- Carries one driven, steered wheel of a 300 kg rover.
- Datum: kingpin axis meets axle axis. y runs outward along the axle, u up the kingpin, whose top leans 8° inward.
- Drive gearmotor: face at y = 59, body inboard, 92 mm diameter and 150 long; 80 mm pilot, flange 100 square, four M8 on 115.
- Wheel hub: two 32008 bearings, cups 68 mm across, backs at y = 92 and 102; seal 50 x 72 x 8 outside them; hub flange from y = 135.
- Kingpin: flange, 72 mm across, seats at u = 78; 32 mm spigot, six M6 on 56. A 12 mm stop pin stands 43 mm outboard of it.
- Lower ball joint: M12 screw on the kingpin axis; its spacer, 30 mm across, bears at u = −84.
- Rim: at least 226 mm inside diameter beyond y = 60.
- Loads: 150 N m steering; 1.3 kN fore and aft at the ball joint.
- Ash and water. Four a year.

The gearmotor lies where the kingpin would pass, so the part is a fork: a hub barrel outboard, and two ears that reach inward over and under the motor. The ears are 126 mm apart along the kingpin, which clears the 100 mm flange. It is milled from a 7075 block, 100 mm wide.

The hub's bores are cut from both ends. A 10 mm web with a 60 mm bore remains between the cups and takes their thrust both ways. The seats are 0.03 mm under the cups' size, so the cups stay tight. The barrel ends at y = 130, 5 mm short of the hub flange.

Both ears are 18 mm thick. The upper is 76 mm wide for the kingpin's flange; 150 N m on six screws at 28 mm radius is 0.9 kN each. The lower is 32 mm wide, just over the spacer's foot. Braking bends it with 1.3 kN on at most 59 mm, about 25 MPa. The kingpin's holes are drilled on an 8° angle plate.

The part in build123d (millimetres):

```python
"""Knuckle. Carries hub and drive; the origin is where the kingpin meets the axle."""

import math
from build123d import *

PITCH = {2: 0.4, 2.5: 0.45, 3: 0.5, 4: 0.7, 5: 0.8, 6: 1, 8: 1.25, 10: 1.5, 12: 1.75}
CUP_FIT = 0.03
FAST = -0.02
LEAD_IN = 0.5
KINGPIN_LEAN = 8
KNUCKLE_W, MOTOR_SEAT, KNUCKLE_END = 100, 59, 130  # from the kingpin outward
LOCK_PIN = (12, 40)
LOCK_R = 43
HUB_SHOULDER = (92, 102)
HUB_BEARING, KINGPIN_BEARING = (40, 68, 19, 14.5), (30, 55, 17, 13)  # 32008 and 32006: bore, outside, width, width of the cup
HUB_SEAL = (50, 72, 8)
HUB_CUP_D, KINGPIN_CUP_D = (round(size[1] - CUP_FIT, 2) for size in (HUB_BEARING, KINGPIN_BEARING))
DRIVE_PILOT = 80
DRIVE_PCD = 115
DRIVE_SCREW = 8
UPPER_EAR, LOWER_EAR = (60, 78, 38), (-84, -66, 16)  # along the kingpin from and to, half width
KINGPIN_PCD = 56
KINGPIN_SCREW = 6
KINGPIN_PILOT = 32
BALL_JOINT = (12, 26, 22, 15, 9)  # GEG12: bore, outside, ball, widths of the inner and the outer ring
X, Y, Z = (1, 0, 0), (0, 1, 0), (0, 0, 1)
NY = (0, -1, 0)
MIDDLE = [(0, 0)]


def face(origin, normal):
    """A plane to drill into or to screw onto. Its own x is the piece's x, or y on a face that looks along x."""
    return Plane(origin, x_dir=Y if abs(normal[0]) > 0.9 else X, z_dir=normal)


def level(z, way=1):
    return face((0, 0, z), (0, 0, way))


def polar(r, degrees):
    return r * math.cos(math.radians(degrees)), r * math.sin(math.radians(degrees))


def ring(pcd, count, start=0):
    return [polar(pcd / 2, start + 360 * k / count) for k in range(count)]


def outline(corners, plane=Plane.XY):
    """A face through corners (u, v); a third number rounds that corner, or chamfers it if negative."""
    points, edges, ends = [Vector(*c[:2]) for c in corners], [], []
    for k, (corner, p) in enumerate(zip(corners, points)):
        size = corner[2] if len(corner) > 2 else 0
        a, b = (points[k - 1] - p).normalized(), (points[(k + 1) % len(points)] - p).normalized()
        half = math.radians(a.get_angle(b)) / 2
        back = size / math.tan(half) if size > 0 else -size
        ends.append((p + a * back, p + b * back))
        if size > 0:
            edges.append(Edge.make_three_point_arc(ends[-1][0], p + (a + b).normalized() * size * (1 / math.sin(half) - 1), ends[-1][1]))
        elif size:
            edges.append(Edge.make_line(*ends[-1]))
    edges += [Edge.make_line(p[1], q[0]) for p, q in zip(ends, ends[1:] + ends[:1]) if (q[0] - p[1]).length > 1e-6]
    flat = Face(Wire(edges))
    return plane * (flat if flat.normal_at().Z > 0 else -flat)


def holes(plane, points, *steps, sink=0):
    """Holes into a face: each step is a diameter and the depth that it reaches; sink is a countersink's diameter."""
    section, top = [(0, 0)], 0
    if sink:
        top = (sink - steps[0][0]) / 2
        section.append((sink / 2, 0))
    for d, depth in steps:
        section += [(d / 2, -top), (d / 2, -depth)]
        top = depth
    tool = Solid.revolve(Face(Wire.make_polygon([(r, 0, z) for r, z in [*section, (0, -top)]])), 360, Axis.Z)
    add([plane.location * Pos(*p) * tool for p in points], mode=Mode.SUBTRACT)


def tapped(size, depth):
    """A blind thread and the tap drill's hole under it."""
    return (size, depth), (round(size - PITCH[size], 1), depth + 3 * PITCH[size])


def block(xs, ys, zs, radius=0, mode=Mode.ADD):
    """A box between these limits, with its upright edges rounded."""
    extrude(outline([(xs[0], ys[0], radius), (xs[1], ys[0], radius), (xs[1], ys[1], radius), (xs[0], ys[1], radius)], level(zs[0])), zs[1] - zs[0], dir=Z, mode=mode)


LEAN = Rot(KINGPIN_LEAN, 0, 0)


def on_kingpin(out, up):
    """y and z of a point given across and along the kingpin."""
    return tuple((LEAN * Pos(0, out, up)).position)[1:]


slope, half = math.radians(KINGPIN_LEAN), KNUCKLE_W / 2
(up_low, up_top, up_w), (down_low, down_top, down_w) = UPPER_EAR, LOWER_EAR
root_up, root_down = ((MOTOR_SEAT, (s + MOTOR_SEAT * math.sin(slope)) / math.cos(slope), 8.5) for s in (up_low, down_top))
side = [on_kingpin(-up_w, up_low), on_kingpin(-up_w, up_top), (*on_kingpin(MOTOR_SEAT + 25, up_top), 6), (KNUCKLE_END - 24, 48, 12), (KNUCKLE_END, 48), (KNUCKLE_END, -48),
        (KNUCKLE_END - 24, -48, 12), (*on_kingpin(MOTOR_SEAT + 3, down_low), 6), on_kingpin(-down_w, down_low), on_kingpin(-down_w, down_top), root_down, root_up]
with BuildPart() as knuckle:
    extrude(outline(side, Plane.YZ), half, both=True)
    for way in (-1, 1):
        block(sorted((way * up_w, way * half)), (-60, MOTOR_SEAT), (0, 100), mode=Mode.SUBTRACT)
        block(sorted((way * down_w, way * half)), (-60, MOTOR_SEAT), (-100, 0), mode=Mode.SUBTRACT)
    seat, end = face((0, MOTOR_SEAT, 0), NY), face((0, KNUCKLE_END, 0), Y)
    holes(seat, MIDDLE, (DRIVE_PILOT, 14), (HUB_CUP_D, HUB_SHOULDER[0] - MOTOR_SEAT), (HUB_BEARING[1] - 8, HUB_SHOULDER[1] - MOTOR_SEAT), sink=DRIVE_PILOT + 2 * LEAD_IN)
    holes(end, MIDDLE, (HUB_SEAL[1], HUB_SEAL[2]), (HUB_CUP_D, KNUCKLE_END - HUB_SHOULDER[1]), sink=HUB_SEAL[1] + 2 * LEAD_IN)
    holes(seat, ring(DRIVE_PCD, 4, 45), *tapped(DRIVE_SCREW, 18))
    top = Plane(LEAN * Pos(0, 0, up_top))
    holes(top, MIDDLE, (KINGPIN_PILOT, up_top - up_low), sink=KINGPIN_PILOT + 2 * LEAD_IN)
    holes(top, ring(KINGPIN_PCD, 6), (KINGPIN_SCREW, up_top - up_low))
    holes(top, [(0, LOCK_R)], (LOCK_PIN[0] + FAST, up_top - up_low))
    holes(Plane(LEAN * Pos(0, 0, down_low) * Rot(180, 0, 0)), MIDDLE, (BALL_JOINT[0], down_top - down_low))

result = knuckle.part
```
